This is the 138 mm long body tube of a small servo motor, 5,000 a year, sealed to IP65. It grips a steel stator stack 72.1 mm (+0.09/0) across and 90 mm long, whose front face sits 33.5 mm behind the tube's front end; a winding ring 70.7 mm across stands ahead of the stack, and a key 3 mm wide reaches 36.8 mm from the axis, 70° up from horizontal. At each end a shield enters with a pilot of 74.98 h7, 5 mm long, carrying an O-ring; four M4 screws at ±35.3 across and ±22.2 mm up hold it and a 4 mm pin at 22.2 across and 35.3 mm up places it, while M6 screws with 10 mm heads pass outside the tube on a 95 mm circle, the torque reaches 11.3 N m, the tube 100 °C, and the room is 82 mm square.

The section is the same from end to end, so I extrude it in 6063-T6, which conducts heat well, and let the die form the keyway and corner recesses. The body is 80 mm square. Its flats are 52.6 mm wide, which clears the M6 heads by about 2.3 mm and leaves metal for the M4 threads, 11 mm deep.

The bore is 72 H7, so the stack is 0.07 to 0.19 mm tight. Heating to 100 °C takes 0.06 mm of that, which is why the key is there. A 71 mm land stops the stack and still passes the winding ring, and a 2 mm relief keeps the corner clear.

Each mouth is bored to 75 H7, 6 mm deep. The keyway's floor lies at 37 mm radius, inside the mouth's 37.5 mm, so the O-rings' seats stay unbroken. The wall is 4 mm at the flats and just under 2 mm at its thinnest, between the M4 threads and the mouths' lead-ins.

The part in CadQuery (millimetres):

```python
"""Stator housing. z = 0 is its rear end and z = 138 its front end, with y up; STACK_FRONT and SEAM count from the motor's mounting face, 7 mm ahead of the front end."""

import math
import cadquery as cq

FLANGE_T = 7
HOUSING_L = 138
SEAM = -FLANGE_T - HOUSING_L
TAP_DRILL = {2.5: 2.05, 3: 2.5, 4: 3.3, 5: 4.2}
POINT = 140  # drill point
BODY_W, BODY_FLAT, RECESS_R, EDGE_R = 80, 52.6, 6.5, 1.2
TIE_X, TIE_Y = 35.3, 22.2
TIES = [(TIE_X, TIE_Y), (-TIE_X, TIE_Y), (-TIE_X, -TIE_Y), (TIE_X, -TIE_Y)]
TIE_THREAD, TIE_DRILL = 11, 12.5
DOWEL_AT = (TIE_Y, TIE_X)
DOWEL_D = 4
DOWEL_L = 10
DOWEL_OUT = 3
DOWEL_DRILL_D, DOWEL_DRILL = 3.8, 8
BORE_D, LAND_D, RELIEF_D, RELIEF_W = 72, 71, 72.4, 2
MOUTH_D, MOUTH_L = 75, 6  # the O-rings' seats lie outside the stator's keyway
STACK_FRONT = -40.5
STATOR_KEY_TURN = 70
STATOR_KEYWAY, STATOR_KEYWAY_W, STATOR_KEYWAY_R = 37, 3.2, 0.4  # comes from the extrusion die


def tan(degrees):
    return math.tan(math.radians(degrees))


def turned(points):
    """A solid of revolution about z from a closed outline through (radius, z)."""
    return cq.Workplane("XZ").polyline(points).close().revolve(360, (0, 0, 0), (0, 1, 0))


def blind_hole(d, depth, thread=0, thread_depth=0):
    """What a drill, and a tap after it, take out below z = 0."""
    mouth = [(thread / 2, 0), (thread / 2, -thread_depth), (d / 2, -thread_depth)] if thread else [(d / 2, 0)]
    return turned([(0, 0), *mouth, (d / 2, -depth), (0, -depth - d / 2 / tan(POINT / 2))])


def tapped_hole(d, thread_depth, drill_depth):
    return blind_hole(TAP_DRILL[d], drill_depth, d, thread_depth)


def body():
    """The stator housing's extrusion: a square with a recess at each corner that clears the mounting bolts."""
    return (
        cq.Workplane("XY")
        .box(BODY_W, BODY_FLAT, HOUSING_L, centered=(True, True, False))
        .union(cq.Workplane("XY").box(BODY_FLAT, BODY_W, HOUSING_L, centered=(True, True, False)))
        .edges("|Z")
        .filter(lambda e: abs(abs(e.Center().x) - abs(e.Center().y)) < 0.01)
        .fillet(RECESS_R)
        .edges("|Z")
        .filter(lambda e: max(abs(e.Center().x), abs(e.Center().y)) > BODY_W / 2 - 0.01)
        .fillet(EDGE_R)
    )


HOUSING_BORE_LINE = [(MOUTH_D / 2 + 0.35, 0), (MOUTH_D / 2, 1), (MOUTH_D / 2, MOUTH_L), (BORE_D / 2, MOUTH_L + 4), (BORE_D / 2, STACK_FRONT - SEAM), (LAND_D / 2, STACK_FRONT - SEAM),
                     (LAND_D / 2, HOUSING_L - MOUTH_L), (MOUTH_D / 2, HOUSING_L - MOUTH_L), (MOUTH_D / 2, HOUSING_L - 1), (MOUTH_D / 2 + 0.35, HOUSING_L)]


def stator_keyway():
    return (
        cq.Workplane("XY")
        .box(STATOR_KEYWAY, STATOR_KEYWAY_W, HOUSING_L, centered=(False, True, False))
        .edges("|Z and >X")
        .fillet(STATOR_KEYWAY_R)
        .rotate((0, 0, 0), (0, 0, 1), STATOR_KEY_TURN)
    )


relief = cq.Workplane("XY", origin=(0, 0, STACK_FRONT - SEAM)).circle(RELIEF_D / 2).extrude(-RELIEF_W)

# both ends have the same holes
end_holes = blind_hole(DOWEL_DRILL_D, DOWEL_DRILL, DOWEL_D, DOWEL_L - DOWEL_OUT).translate((*DOWEL_AT, 0))
for at in TIES:
    end_holes = end_holes.union(tapped_hole(4, TIE_THREAD, TIE_DRILL).translate((*at, 0)))

housing = (
    body()
    .cut(stator_keyway())
    .cut(turned([(0, 0), *HOUSING_BORE_LINE, (0, HOUSING_L)]))
    .cut(relief)
    .cut(end_holes.mirror("XY"))
    .cut(end_holes.translate((0, 0, HOUSING_L)))
)

result = housing
```
